This is the right-hand wall of a pallet truck's battery bay, which rises 115 mm with the forks. Heights are from the floor with the forks down, widths from the truck's centreline. Its rear edge meets a bulkhead whose outline stands upright at 328 mm to a height of 358 mm, leans inward at 25° to 654 mm, then runs level; the front cover lies 189 mm ahead. The battery, 148 mm to each side, lifts out upward. Four 22 mm panel controls (22.5 mm holes) sit on the slope, 140 mm ahead of the bulkhead, at heights of 586, 520, 477 and 435 mm. A 30 mm shaft is inserted from the side, 38 mm ahead and 80 mm up, and a snap-in blanking plug for a 34 mm hole then closes the opening. A fixed foot guard outside ends 162 mm up, and no gap may open above it at full lift. 300 a year.

The wall has to follow the bulkhead's outline, stiffen the bay and hold the controls, and one bent sheet can do all three. I use 4 mm S235, laser-cut flat with every hole and then rolled at two places: 25° where the side starts to lean, and 65° at the top. The outside radii of 60 and 50 mm leave no sharp corner beside a walking person.

The top flange stops 150 mm from the centreline, 2 mm clear of the battery. The lower edge is 40 mm above the floor. At full lift it reaches 155 mm, so it still overlaps the foot guard by 7 mm.

The four 22.5 mm holes stand square to the slope, where the controls can be seen and reached from above. A 34 mm hole lets the shaft through with 2 mm all round. At full lift its centre is 195 mm up, above the foot guard, so the plug must be in before the truck runs. The sheet is welded to the bay and powder-coated.

CAD program (FreeCAD, mm):

```python
"""Right shoulder. The floor is z = 0 and the centreline x = 0; the bulkhead stands at y = 310, and ahead is toward -y."""

import math
import FreeCAD as App
import Part
from FreeCAD import Vector


def tan(angle):
    return math.tan(math.radians(angle))


def cos(angle):
    return math.cos(math.radians(angle))


def sin(angle):
    return math.sin(math.radians(angle))


def polar(radius, angle, centre=(0, 0)):
    return centre[0] + radius * cos(angle), centre[1] + radius * sin(angle)


RIGHT = Vector(1, 0, 0)
BACK = Vector(0, 1, 0)
HALF_WIDTH = 328
FRAME_FOOT = 40
SHOULDER_LEAN = 25
BAY_Y, BAY_TOP, BAY_KNEE, BAY_T, BAY_MOUTH = (121, 310), 654, 358, 4, 150
ACCESS_D = 34
CRANK_AT = (272, 80)
STOP_Z = 586
SWITCH_Z = (520, 477, 435)
SWITCH_Y = 170
SWITCH_HOLE = 22.5


def heading(a, b):
    return math.degrees(math.atan2(b[1] - a[1], b[0] - a[0]))


def outline(*points):
    """A polygon in (x, z) through (u, v), or (u, v, radius) where the corner is rounded."""
    places = [Vector(p[0], 0, p[1]) for p in points]
    corners = []
    for i, p in enumerate(points):
        corner = places[i]
        radius = p[2] if len(p) > 2 else 0
        if not radius:
            corners.append([corner])
            continue
        before = (places[i - 1] - corner).normalize()
        after = (places[(i + 1) % len(places)] - corner).normalize()
        half = before.getAngle(after) / 2
        reach = radius / math.tan(half)
        middle = (before + after).normalize() * (radius / math.sin(half) - radius)
        corners.append([corner + before * reach, corner + middle, corner + after * reach])

    edges = []
    for last, corner in zip(corners[-1:] + corners, corners):
        edges.append(Part.LineSegment(last[-1], corner[0]).toShape())
        if len(corner) == 3:
            edges.append(Part.Arc(*corner).toShape())
    return Part.Face(Part.Wire(edges))


def strip(thickness, *points):
    """The section of a bent sheet: one face runs through (u, v, bend radius of that face), and the metal lies to its left."""
    ways = [heading(a, b) for a, b in zip(points, points[1:])]
    other = []
    for p, before, after in zip(points, ways[:1] + ways, ways + ways[-1:]):
        turn = (after - before + 180) % 360 - 180
        radius = p[2] - math.copysign(thickness, turn) if len(p) > 2 else 0
        other.append((*polar(thickness / cos(turn / 2), before + turn / 2 + 90, p), radius))
    return outline(*points, *reversed(other))


def gable(half, top, foot, knee):
    """The front outline of the battery bay: upright sides, sloping shoulders, a flat crown."""
    return [(half, foot), (half, knee, 60), (half - (top - knee) * tan(SHOULDER_LEAN), top, 50)]


def on_shoulder(y, z):
    """A point on the outside of the sloping shoulder."""
    return Vector(HALF_WIDTH - (z - BAY_KNEE) * tan(SHOULDER_LEAN), y, z)


line = [*gable(HALF_WIDTH, BAY_TOP, FRAME_FOOT, BAY_KNEE), (BAY_MOUTH, BAY_TOP)]
part = strip(BAY_T, *line).extrude(BACK * (BAY_Y[1] - BAY_Y[0]))
part.translate(BACK * BAY_Y[0])

# the crank shaft passes here
cuts = [Part.makeCylinder(ACCESS_D / 2, 40, Vector(300, *CRANK_AT), RIGHT)]

outward = Vector(cos(SHOULDER_LEAN), 0, sin(SHOULDER_LEAN))
for z in (STOP_Z, *SWITCH_Z):
    start = on_shoulder(SWITCH_Y, z) + outward
    cuts.append(Part.makeCylinder(SWITCH_HOLE / 2, BAY_T + 2, start, outward * -1))

result = part.cut(cuts)
Part.show(result)
```
